Small road wheels roll on the inside of a rubber track and need a soft tread. The wheel's hub is an aluminium cylinder, 60 mm in diameter and 43 mm long, with 0.8 mm chamfers, and its axis runs 38 mm above the track's inner face. That face has guide horns 46 mm apart and, midway between them, a row of drive holes 16.7 mm wide. A wheel takes up to 940 N in a jolt and turns about six times a second, among grit and water. There are eight wheels on each vehicle, 240 a year.

The hub and the axle height leave 8 mm of rubber: 60 mm inside, 76 outside. I mould natural rubber straight onto the primed hub and vulcanise it there. A loose ring would creep round under load and let grit in beneath it.

It must bridge the drive holes, so I make it nearly as wide as the hub, 41 mm. That leaves about 12 mm of tread on the track at each side of the holes, and 2.5 mm to each horn. The last millimetre of hub at both ends stays bare, which keeps the rubber off the chamfers. The tread falls from 76 mm in the middle to 75.6 at the edges. This slight crown is also the draft on both sides of a mould parted at mid-width.

CAD program (build123d, mm):

```python
"""Tyre."""

import math
from functools import cache
from build123d import *

HORN_GAP = 46
ROAD_D = 76
ROAD_HUB_D = 60
ROAD_W = HORN_GAP - 3


def outline(profile):
    """(radius, z) corners of a half section given as (diameter, z) or (diameter, z, chamfer)."""
    points, out = [(p[0] / 2, p[1]) for p in profile], []
    for k, (p, given) in enumerate(zip(points, profile)):
        if len(given) < 3:
            out.append(p)
            continue
        for q in (points[k - 1], points[(k + 1) % len(points)]):
            f = given[2] / math.dist(p, q)
            out.append((p[0] + (q[0] - p[0]) * f, p[1] + (q[1] - p[1]) * f))
    return out


def turned(profile, mode=Mode.ADD):
    """Revolves a half section about z."""
    with BuildSketch(Plane.XZ, mode=Mode.PRIVATE) as half:
        Polygon(*outline(profile), align=None)
    revolve(half.sketch, Axis.Z, mode=mode)


@cache
def make_tyre():  # Vulcanised onto its hub; it bears on both sides of the track's sprocket holes
    half = ROAD_W / 2 - 1
    with BuildPart() as part:
        turned([(ROAD_HUB_D, -half), (ROAD_D - 0.4, -half), (ROAD_D, 0), (ROAD_D - 0.4, half), (ROAD_HUB_D, half)])
    return part.part


result = make_tyre()
```
